Each axle of a small rail vehicle turns in two 6206 ball bearings. Something must keep their inner rings apart while a screw at the axle's end clamps the row together.

- Axle: 30 mm across between the bearings.
- Inner rings: facing sides 48 mm apart. Their flat faces run from 32 to 38.2 mm diameter.
- Outer rings: they rest against two shoulders of the housing, also 48 mm apart, with a 56 mm bore between them.
- Clamping force: 3 kN. The part turns with the axle at up to 75 rev/min.
- It must slide on by hand, after one bearing is already pressed on.
- Sealed bearings keep most damp out, but not all.
- Quantity: 200 a year.

Length is what matters here. The housing's shoulders are 48 mm apart, so the spacer is 48 mm too. If it were shorter, the screw would squeeze the inner rings together against outer rings that can't follow, and load the balls for nothing.

The bore is 31 mm, which leaves half a millimetre a side on the axle, so it slides on without scraping the bearing's seat. The outside is 38 mm: just within the rings' flat faces, and far from the 56 mm housing.

It touches each ring from 32 to 38 mm, an area of 330 mm². At 3 kN that is 9 MPa, so mild steel is ample. It is turned from tube, which leaves little to remove and gives two square, parallel ends, and it is zinc plated against damp.

The part in build123d (millimetres):

```python
"""Axle spacer."""

import functools
import math
from build123d import *

BEARINGS = {6206: (30, 62, 16), 6201: (12, 32, 10), 6000: (10, 26, 8), 6807: (35, 47, 7), 6808: (40, 52, 7), 608: (8, 22, 7), 606: (6, 17, 6), 684: (4, 9, 4)}  # all sealed on both sides (2RS) and greased for life
BLOCK_L = 80
AXLE_D = 30
AXLE_COLLAR = 38
once = functools.cache


def outline(corners, inset=0):
    """A closed outline through corners (x, y) or (x, y, radius), moved in by inset."""
    turn = lambda a, b, c: (Vector(*b[:2]) - Vector(*a[:2])).get_signed_angle(Vector(*c[:2]) - Vector(*b[:2]), Vector(0, 0, 1))
    turns = [turn(corners[k - 1], c, corners[(k + 1) % len(corners)]) for k, c in enumerate(corners)]
    if sum(turns) < 0:
        return outline(corners[::-1], inset)
    points = [Vector(*p) for p in moved_in(corners, [inset] * len(corners))] if inset else [Vector(*c[:2]) for c in corners]
    rounds = []
    for k, (corner, point, angle) in enumerate(zip(corners, points, turns)):
        radius = max(corner[2] - inset * math.copysign(1, angle), 0) if len(corner) > 2 and corner[2] else 0
        reach = radius * math.tan(math.radians(abs(angle) / 2))
        back, on = (points[k - 1] - point).normalized(), (points[(k + 1) % len(points)] - point).normalized()
        rounds.append((point + back * reach, point + on * reach, -math.copysign(radius, angle)))
    with BuildSketch() as sketch:
        with BuildLine():
            for (start, end, radius), following in zip(rounds, rounds[1:] + rounds[:1]):
                if radius:
                    RadiusArc(start, end, radius)
                Line(end, following[0])
        make_face()
    return sketch.sketch


def moved_in(corners, insets):
    """The corners of a counter-clockwise outline, after each side has moved in by its own inset."""
    sides = []
    for a, b, inset in zip(corners, corners[1:] + corners[:1], insets):
        normal = Vector(a[1] - b[1], b[0] - a[0]).normalized()
        sides.append((normal, normal.dot(Vector(*a[:2])) + inset))
    return [((c * n.Y - d * m.Y) / m.cross(n).Z, (d * m.X - c * n.X) / m.cross(n).Z) for (m, c), (n, d) in zip(sides[-1:] + sides, sides)]


def turned(profile):
    """A solid of revolution about z, from corners (diameter, z) or (diameter, z, fillet)."""
    corners = [(d / 2, *rest) for d, *rest in profile]
    with BuildPart() as body:
        with BuildSketch(Plane.XZ):
            if any(len(corner) > 2 for corner in corners):
                add(outline(corners))
            else:
                Polygon(*corners, align=None)
        revolve(axis=Axis.Z)
    return body.part


def ring(bore, outside, z0, z1, edge=0):
    if not edge:
        return [(bore, z0), (outside, z0), (outside, z1), (bore, z1)]
    inside = [(bore + 2 * edge, z1), (bore, z1 - edge), (bore, z0 + edge), (bore + 2 * edge, z0)] if bore else [(0, z1), (0, z0)]
    return [(outside - 2 * edge, z0), (outside, z0 + edge), (outside, z1 - edge), (outside - 2 * edge, z1), *inside]


AXLE_SPACER = ring(AXLE_D + 1, AXLE_COLLAR, 0, BLOCK_L - 2 * BEARINGS[6206][2])


@once
def make_axle_spacer():
    return turned(AXLE_SPACER)


result = make_axle_spacer()
```
